Each tail control surface of a drone is a thin hollow wedge, moved by a 2 mm aluminium horn that enters from below. The horn's root spans 16 to 40 mm behind the hinge line and needs a support beside it that leads its moment into the skins. Inside, the room is 7.7 mm high at 16 mm behind the hinge and 3.0 mm at 40 mm; the upper skin is flat and the lower slopes. At the ends of travel the pushrod can load the horn with up to 1.9 N m about the hinge line. Everything is bonded, and every gram behind the hinge counts. Make 300 a year.

The horn tries to rock fore and aft, and its own 2 mm edge gives the glue little to hold. This piece widens that footing.

It is a wedge of 6 mm plywood, laser cut and varnished: light, and easily bonded to both metal and plastic. Char and varnish would part before the glue does, so the top, the underside and the face at the horn are sanded and left bare. It is as long as the horn's root, 24 mm, and tapers from 7.5 to 2.9 mm in height. Its straight top lies on the upper skin, and 0.15 mm is left for glue at the lower.

The 1.9 N m is about the hinge line; the top bond feels more. With the surface fully up, the pushrod's force is 89 N and its line passes 33 mm from the middle of that bond: 2.94 N m. If the top bond took it all, its 24 x 6 mm area would see 2,940 / (6 x 24² / 6) = 5.1 MPa at the ends, and the force's 35 N square to the skin adds 0.2 MPa: 5.3 MPa. A 3 mm sheet would double that. One side face, about 125 mm², is bonded flat against the horn.

CAD program (CadQuery, mm):

```python
"""Ruddervator horn rib."""

import math
import cadquery as cq

GLUE = 0.15  # bond line between a skin and its frame
DECK_PLY = 6
SKIN = 1
EDGE = 0.7  # each skin's height at the trailing edge
HINGE = 0.75  # part of the chord: the hinge line
WING_NOSE, CHORD, TIP_NOSE, TIP_CHORD = 612, 330, 398, 160
JOINT_Y, HALF_SPAN = 540, 1650
TAIL_CHORD = 235
TAIL_UP = 0.0475
TAPE = 0.5
HORN_ROOT = (-40, -16)  # behind the hinge

OUTER_SPAN = HALF_SPAN - JOINT_Y
HINGE_SWEEP = ((WING_NOSE - TIP_NOSE) - HINGE * (CHORD - TIP_CHORD)) / OUTER_SPAN  # the tail has the same, so that both take one servo frame

# The tail's section square to the hinge, straight from the hinge to the trailing edge
run = (1 - HINGE) * TAIL_CHORD * math.cos(math.atan(HINGE_SWEEP))
drop = 2 * (1 - HINGE) * TAIL_UP * TAIL_CHORD
slope = math.atan(drop / run)
depth = 2 * (drop + EDGE)  # over both skins at the hinge


def lower_z(x):
    """The panel's lower surface, in the hinge's coordinates."""
    below_x = -depth * math.sin(slope)
    below_z = SKIN + TAPE / 2 - depth * math.cos(slope)
    return below_z - (x - below_x) * math.tan(2 * slope)


def horn_rib():
    """A wedge beside the horn's root, which leads its moment into both skins."""
    rear, front = HORN_ROOT
    return (
        cq.Workplane("XY")
        .polyline(
            [(front, TAPE / 2), (rear, TAPE / 2)]
            + [(x, lower_z(x) + SKIN + GLUE) for x in (rear, front)]
        )
        .close()
        .extrude(DECK_PLY / 2, both=True)
    )


result = horn_rib()
```
